- This piece sits under the front edge of a monitor arm's steel foot, and protects the desk where the foot presses hardest.
- Above it: a flat, painted steel band, 15 mm from front to back. The foot's front edge is straight over 59 mm, and curves away beyond that.
- Below it: a desk top of lacquered wood, laminate or glass.
- Other steel under the foot lies level with the band and must not touch the desk. Two side pads, 2 mm thick, share the load.
- Load: with the heaviest screen out in front, about 470 N, plus a share of the 1250 N clamping force, for years.
- It must stay on the foot while the customer handles it.
- 60,000 a year.

A soft layer that grips and doesn't mark is wanted, so I use EPDM rubber. It comes as self-adhesive sheet and is kiss-cut on a steel-rule die, which needs only a cheap tool and leaves the pads ready to peel and stick.

The thickness is 2 mm, the same as the side pads, so that the foot stands level and its steel stays off the desk. Thicker rubber would only let the screen sag more.

At 58 × 12 mm the pad fills the straight part of the front edge, and leaves 3 mm of the band's depth free for placing it by hand. The screen's 470 N spreads over 693 mm², which is 0.7 MPa. The clamp adds to that: if all its 1250 N came on this pad too, it would be 2.5 MPa, which solid EPDM of about 70 Shore A still bears in so thin a layer. Sponge would go flat, so the sheet must be solid. The corners have 2 mm radii, so they don't catch and peel.

CAD program (FreeCAD, mm):

```python
"""Front pad."""

import FreeCAD as App
import Part
from FreeCAD import Vector

RUBBER_T = 2
FRONT_PAD_W = 58
FRONT_PAD_L = 12

pad = Part.makeBox(
    FRONT_PAD_W,
    FRONT_PAD_L,
    RUBBER_T,
    Vector(-FRONT_PAD_W / 2, -FRONT_PAD_L / 2, 0),
)
vertical_edges = [e for e in pad.Edges if e.BoundBox.ZLength > RUBBER_T / 2]
result = pad.makeFillet(2, vertical_edges)

Part.show(result)
```
